A thermo-hygrometer, 52 mm wide, 39 mm high, 15 mm deep and 30 g, has to hang inside a cabinet door where it can be read through the pane. The support fixes to a flat strip 11 mm wide under the door's top bar, with two 2.9 mm tapping screws 30 mm apart on the strip's centreline. Taking their midpoint as datum, a glazing edge 5.5 mm in front hangs down 11 mm and would hide the display; shelves start 31 mm behind. The user takes the instrument out by hand to change its cell, and it must not rattle or fall when the door shuts. Air has to reach the vents at the sides of its back. On its front the display's bezel stands 1.5 mm proud, and ends 2.5 mm below the top edge. The cabinet is made 3,000 times a year.

To clear the glazing edge, the instrument's top hangs 27.5 mm below the bar, on a cranked strap under a 38 x 10 mm flange.

The clip is a C, 20 mm wide, open at both sides so the 52 mm case slides out sideways. Lips 2 mm high hold its front edges and leave 35 mm of its face in view. The narrow back leaves the outer vents free.

Against rattle, a dome in the 1.6 mm back stands 0.5 mm into the case's space. Treated as a 39 mm beam, the back presses with about 48 x 2,700 x 6.8 x 0.5 / 39³ = 7 N. Acetal suits a spring that stays bent, and it slides well.

Injection moulding with the pull along the clip's width needs no slides. The clip is open that way, the dome falls away to both sides, and the screw slots run out through the flange's ends.

The part in CadQuery (millimetres):

```python
"""Holder. A cranked strap under a screw flange; its C clip takes the hygrometer from the side, and a dome in its springy back presses it on the lips with 7 N."""

import math

import cadquery as cq

DRAFT = 0.5
CLEARANCE_3 = 3.4
METER_H = 39
METER_T = 15
METER_DROP = 47
HOLDER_W, HOLDER_T, HOLDER_LIP, HOLDER_GRIP = 20, 1.6, 2, 0.5
FLANGE_L = 38
FLANGE_W = 10
FLANGE_T = 2
HOLDER_SCREW_PITCH = 30
HOLDER_PLAY = 0.4
PIP_R = 4  # a dome in the holder's back

t, back, bottom = HOLDER_T, METER_T + HOLDER_PLAY, -METER_H / 2 - METER_DROP
top = bottom + METER_H + HOLDER_PLAY
lip_low = bottom + HOLDER_LIP
lip_high = bottom + METER_H - HOLDER_LIP

# strap and C clip in one outline, drafted from the middle to both sides
profile = [
    (-t, bottom - t),
    (back + t, bottom - t),
    (back + t, top + t),
    (t, -FLANGE_T / 2),
    (-t / 4, -FLANGE_T / 2),
    (back - t / 4, top + t),
    (-t, top + t),
    (-t, lip_high),
    (0, lip_high),
    (0, bottom + METER_H - HOLDER_GRIP),
    (back, top),
    (back, bottom),
    (0, bottom),
    (0, lip_low),
    (-t, lip_low),
]
outline = cq.Wire.makePolygon([cq.Vector(0, y, z) for y, z in profile], close=True)
inset = HOLDER_W / 2 * math.tan(math.radians(DRAFT))
side = outline.offset2D(-inset, "intersection")[0].moved(cq.Location((HOLDER_W / 2, 0, 0)))
clip = cq.Workplane(obj=cq.Solid.makeLoft([outline, side], True)).mirror("YZ", union=True)

dome = (
    cq.Workplane("XY", origin=(0, back + t / 4, -METER_DROP))
    .ellipseArc(PIP_R, t / 4 + HOLDER_PLAY + HOLDER_GRIP, -90, 90, startAtCurrent=False)
    .close()
    .revolve(360, (0, 0), (0, 1))
)

flange = (
    cq.Workplane("YZ")
    .center(0, -FLANGE_T / 2)
    .rect(FLANGE_W, FLANGE_T)
    .extrude(FLANGE_L / 2, both=True, taper=DRAFT)
)

slots = (
    cq.Workplane("XY")
    .rarray(FLANGE_L, 1, 2, 1)
    .slot2D(FLANGE_L - HOLDER_SCREW_PITCH + CLEARANCE_3, CLEARANCE_3)
    .extrude(-FLANGE_T)
)

result = clip.union(dome).union(flange).cut(slots)
```
